- Body of a light shutter. Datum: beam centre at shaft height; u along, y across, v up the beam.
- Two 4 mm shafts lie along y at u ±22. Their vanes, 34 mm wide, swing 22.8 mm round them, beside a 37 x 31 mm beam. Vane screws at y 0 and ±12 are driven along u.
- Motor face, y -27: M3 at u 4.5, 3 mm dowels at u ±11, all at v ±6.6. Inward on each shaft: a 1.5 mm collar, a 9 x 4 mm bearing that slides, a 0.8 mm wave washer.
- Sensor face, y 33: on u 0, M3 at v -0.5 and -13.5, dowels at v -7 and -20. LED leads run above, at v 5.5, back to y 23.
- Light mask below: M2 at u ±22, y ±23.5.
- Room: u ±30, v -24.5 to 11; below v 7 within y ±21.
- End-stop blow: 0.6 N m. 25 a year.

Everything hangs on two parallel shafts, so the body is one aluminium block, 59 x 60 x 34 mm, not a frame of plates.

A 54 x 38 mm chamber goes right through for beam and vanes, 2 mm clear of each vane end. It is milled half from above and half from below.

The motor-end wall is 8 mm thick. Its bearing seats are 9.005 mm in diameter and 6.3 mm deep, for collar, bearing and washer, which leaves 1.7 mm behind them. The sensor-end wall is 14 mm, to hold 10 mm deep dowel holes. The bearing seats and the dowel holes beside them are cut in one holding, so they agree.

The top lies at v 6.5 under the window frame and drops to 3.2 for the LED leads. Only a rim at the motor face rises to 10.5, round the upper dowels.

Three 5 mm slots in one side wall let a screwdriver reach both vanes, the far one first.

The part in CadQuery (millimetres):

```python
"""Vane housing. Its x is u and its z is v, with its origin on the beam at the height of the shafts."""

import cadquery as cq

PITCH = {1.6: 0.35, 2: 0.4, 2.5: 0.45, 3: 0.5, 4: 0.7, 5: 0.8}
BLIND = {2: (4.5, 6), 2.5: (6.5, 8), 3: (7.5, 9), 4: (11, 13.5)}  # depth of thread, depth of drill
LEAD_IN = 0.3
DOWEL_SEAT_H = 10
DOWEL_PRESS_D = 2.98
SIDES = (-1, 1)  # signs for mirrored places
SHAFT_U = 22
SHAFTS = [(side * SHAFT_U, 0) for side in SIDES]
VALVE_L = 59
VALVE_TOP = 10.5
VALVE_BOTTOM = -23.5
BODY_Y0, BODY_Y1, BODY_DECK = -27, 33, 6.5
RIM_T, WIRE_STEP_Y, WIRE_STEP_V = 5.5, 22, 3.2
CHAMBER = (54, 38, 3.5)
DRIVER_SLOT_W, DRIVER_SLOT_V = 5, -3.5  # lets a screwdriver reach the vane screws
SHAFT_HOLE = 4.5
APERTURE_SCREWS = [(a * 22, b * 23.5) for a in SIDES for b in SIDES]  # u, y
YOKE_HOLE_V = 6.6
YOKE_SCREWS = [(4.5, b * YOKE_HOLE_V) for b in SIDES]
YOKE_DOWELS = [(a * 11, b * YOKE_HOLE_V) for b in SIDES for a in SIDES]
BEARING_W = 4
SLIDING_SEAT_D = 9.005
WASHER_H = 0.8
COLLAR_L = 1.5
SLIDING_SEAT_H = COLLAR_L + BEARING_W + WASHER_H
VANE_SCREWS_Y = (-12, 0, 12)
SENSOR_SCREWS, SENSOR_DOWELS = [(0, -0.5), (0, -13.5)], [(0, -7), (0, -20)]

# Outward-facing workplanes for the holes
NEAR = cq.Workplane("XZ", origin=(0, BODY_Y0, 0))
FAR = cq.Workplane(cq.Plane(origin=(0, BODY_Y1, 0), xDir=(-1, 0, 0), normal=(0, 1, 0)))
DOWN = cq.Workplane(cq.Plane(origin=(0, 0, VALVE_BOTTOM), xDir=(1, 0, 0), normal=(0, 0, -1)))


def drill_lead_in(part, points, d, depth):
    return part.pushPoints(points).cskHole(d, d + 2 * LEAD_IN, 90, depth)


def tap_blind(part, points, m):
    thread, hole = BLIND[m]
    return part.pushPoints(points).hole(m - PITCH[m], hole).pushPoints(points).hole(m, thread)


body = (
    cq.Workplane("YZ")
    .polyline([
        (BODY_Y0, VALVE_BOTTOM), (BODY_Y1, VALVE_BOTTOM), (BODY_Y1, WIRE_STEP_V), (WIRE_STEP_Y, WIRE_STEP_V),
        (WIRE_STEP_Y, BODY_DECK), (BODY_Y0 + RIM_T, BODY_DECK), (BODY_Y0 + RIM_T, VALVE_TOP), (BODY_Y0, VALVE_TOP),
    ])
    .close()
    .extrude(VALVE_L / 2, both=True)
)

chamber_l, chamber_w, chamber_r = CHAMBER
chamber = cq.Workplane("XY").box(chamber_l, chamber_w, -2 * VALVE_BOTTOM).edges("|Z").fillet(chamber_r)
driver_slots = (
    cq.Workplane("XY", origin=(-SHAFT_U, 0, DRIVER_SLOT_V))
    .pushPoints([(0, y) for y in VANE_SCREWS_Y])
    .box(VALVE_L - 2 * SHAFT_U, DRIVER_SLOT_W, BODY_DECK - DRIVER_SLOT_V, centered=(True, True, False))
)
body = body.cut(chamber).cut(driver_slots)

near_wall = -BODY_Y0 - CHAMBER[1] / 2
body = body.copyWorkplane(NEAR).pushPoints(SHAFTS).hole(SHAFT_HOLE)
body = drill_lead_in(body, SHAFTS, SLIDING_SEAT_D, SLIDING_SEAT_H)
body = body.pushPoints(YOKE_SCREWS).hole(3, near_wall)
body = drill_lead_in(body, YOKE_DOWELS, DOWEL_PRESS_D, near_wall)

body = tap_blind(body.copyWorkplane(FAR), SENSOR_SCREWS, 3)
body = drill_lead_in(body, SENSOR_DOWELS, DOWEL_PRESS_D, DOWEL_SEAT_H)

body = tap_blind(body.copyWorkplane(DOWN), APERTURE_SCREWS, 2)

result = body
```
